This is the cooled upper plate under a plasma etcher's wafer chuck. It carries 13.56 MHz bias and must take away up to 1.6 kW.

All positions are from its centre. A cover plate, 230 mm in diameter, closes it from below. The chuck, 196 in diameter, is bonded on top, 20 mm above the cover. Outside the chuck a ceramic ring of 196.3 bore rests on the plate. A quartz ring of 230.6 bore surrounds it.

Water, 4 l/min at 20 °C and 4 bar, enters and leaves through the cover at 45 mm radius, at 30° and 150°. Helium comes up at the centre. Three 3 mm lift pins pass at 45 mm radius, at 90°, 210° and 330°. At the top of their 20 mm stroke, their 6 mm stems reach 2 mm into the plate from below. An insulating sleeve of 7.6 mm passes 23 mm from the centre, at 270°.

The rim stands in vacuum with chlorine and fluorine. Twenty a year.

Water next to vacuum decides the build: the plate is brazed to its cover, so no rubber seal lies between the two. 6061 conducts heat and RF well, mills easily and can be hard anodised after brazing against the gases.

The disc is 230 mm across, which leaves 0.3 mm to the quartz ring, and 20 thick. The channel is milled from the underside, 12 wide and 13 deep, and leaves 7 mm of metal under the chuck. It runs 340° round at 92 mm radius. The 20 mm of solid metal between its ends keeps inlet and outlet apart, and two 11 mm slots lead there from the ports.

At 4 l/min the water moves at 0.43 m/s, fast enough to be turbulent, and 1.6 kW warms it by 5.7 K.

The pins get 7 mm holes, 2 mm clear all round, which leaves 0.5 mm round their stems. The sleeve gets 8 mm and the helium 3 mm.

The model, in OpenSCAD:

```openscad
// Electrode.

$fn = 180;

eps = 0.01;

ELECTRODE_D = 230;
ELECTRODE_Z = [-60, -42, -22];
CHANNEL_R = 92;
CHANNEL_W = 12;
CHANNEL_DEPTH = 13;
CHUCK_FEED = [0, -23];
PIN_R = 45;
PINS = ring_of(3, PIN_R, 90);
PORTS = ring_of(3, PIN_R, 30);
WATER_PORTS = [PORTS[0], PORTS[1]];
RIM_START = 100;
RIM_ANGLE = 340;

thick = ELECTRODE_Z[2] - ELECTRODE_Z[1];

function polar(r, a) = [r * cos(a), r * sin(a)];

function ring_of(count, radius, start = 0) =
    [for (k = [0 : count - 1]) polar(radius, start + 360 * k / count)];

// A through hole at each of a list of points.
module drill(d, points, depth) {
    for (p = points)
        translate([p[0], p[1], -eps])
            cylinder(d = d, h = depth + 2 * eps);
}

// A slot with round ends centred on two points.
module slot(start, end, width) {
    hull()
        for (p = [start, end])
            translate(p) circle(d = width);
}

// An arc-shaped slot with round ends.
module slot_arc(r, start, angle, width) {
    steps = ceil(angle / 2);
    polygon(concat(
        [for (i = [0 : steps]) polar(r + width / 2, start + angle * i / steps)],
        [for (i = [steps : -1 : 0]) polar(r - width / 2, start + angle * i / steps)]
    ));
    for (a = [start, start + angle])
        rotate(a) translate([r, 0]) circle(d = width);
}

// the water runs from one port round the rim to the other
module channel() {
    slot_arc(CHANNEL_R, RIM_START, RIM_ANGLE, CHANNEL_W);
    slot(WATER_PORTS[0], polar(CHANNEL_R, RIM_START + RIM_ANGLE), CHANNEL_W - 1);
    slot(WATER_PORTS[1], polar(CHANNEL_R, RIM_START), CHANNEL_W - 1);
}

difference() {
    cylinder(d = ELECTRODE_D, h = thick);
    translate([0, 0, -eps])
        linear_extrude(CHANNEL_DEPTH + eps) channel();
    drill(7, PINS, thick);
    drill(8, [CHUCK_FEED], thick);
    drill(3, [[0, 0]], thick);
}
```
